This part closes the rear end of a vacuum tube, Ø40 outside and Ø37 inside, in 316L. The joint must be leak-tight after baking at 230 °C.

Take the tube's end as datum. A sliding rod inside the tube ends its stroke against this part, 4 mm behind the datum. It lands on a plastic buffer whose rim is Ø34 outside and Ø30 inside, with up to 500 N. On the air side, a customer's prop screws in on the axis: M8, with 10 mm of full thread.

The outer carriage is pushed on over this end. It has a 40.2 mm bore, so nothing may stand out beyond the tube's surface. We build 60 a year.

The part must seal, stop the rod and take a thread without opening a path into the vacuum. I turn it from 316L bar, like the tube, so that the weld joins equal metal. The bar must be electroslag remelted: in common bar, threads of slag run along the axis and could leak through the thin floor under the M8 hole.

A lip with the tube's own section, Ø40 by Ø37, stands 4 mm above the stop face. Equal walls heat evenly and can be fused right through, which leaves no crevice. The seam is then dressed flush outside, as the carriage has only 0.1 mm of room all round. A 0.5 mm fillet at the lip's root still leaves the face flat out to Ø36, so the Ø34 buffer lands flat.

The body behind the stop face is 16 mm thick. The M8 thread is 12 mm deep, for 10 mm of full thread and the tap's lead, in a hole drilled 14 mm. Its bottom is flat, which leaves 2 mm of solid steel to the vacuum; the 118° point of a 6.8 mm drill is 2.04 mm long and would break through. So the drill stops with its tip short of 14 mm, and a flat end mill finishes the hole. The outside stays at Ø40, with a 0.3 mm chamfer where the carriage goes on.

The model, in build123d:

```python
"""End plug. z = 0 is its outer face, on the air side; z points into the tube, whose end (the datum) lies at z = 20."""

from build123d import *

EDGE = 0.3
LEAD_IN = 0.5
TAP_DRILL = {2: 1.6, 2.5: 2.05, 3: 2.5, 4: 3.3, 5: 4.2, 8: 6.8}
TUBE_D = 40
TUBE_BORE = 37
PLUG_L = 20
PLUG_FLOOR = 16  # above it stands a weld lip of the tube's own section
SUPPORT_M, SUPPORT_DEPTH, SUPPORT_DRILLED = 8, 12, 14  # M8 support thread, blind: 10 of full thread and the tap's lead
UP = (Align.CENTER, Align.CENTER, Align.MIN)


def half_section(*corners):
    """Half the section of a turned piece, from (diameter, z) corners."""
    with BuildSketch(Plane.XZ) as section:
        with BuildLine():
            Polyline([(d / 2, z) for d, z in corners], close=True)
        make_face()
    return section.sketch


def rims(piece, *circles):
    """The round edges of a piece at the given (diameter, z)."""
    return [e for e in piece.edges().filter_by(GeomType.CIRCLE)
            if any(abs(2 * e.radius - d) < 1e-4 and (e.arc_center - Vector(0, 0, z)).length < 1e-4 for d, z in circles)]


with BuildPart() as plug:
    revolve(half_section((0, 0), (TUBE_D, 0), (TUBE_D, PLUG_L), (TUBE_BORE, PLUG_L), (TUBE_BORE, PLUG_FLOOR), (0, PLUG_FLOOR)), Axis.Z)
    chamfer(rims(plug, (TUBE_D, 0)), EDGE)
    fillet(rims(plug, (TUBE_BORE, PLUG_FLOOR)), LEAD_IN)
    Cylinder(TAP_DRILL[SUPPORT_M] / 2, SUPPORT_DRILLED, align=UP, mode=Mode.SUBTRACT)  # flat-bottomed, to leave the vacuum its wall
    Cylinder(SUPPORT_M / 2, SUPPORT_DEPTH, align=UP, mode=Mode.SUBTRACT)

result = plug.part
```
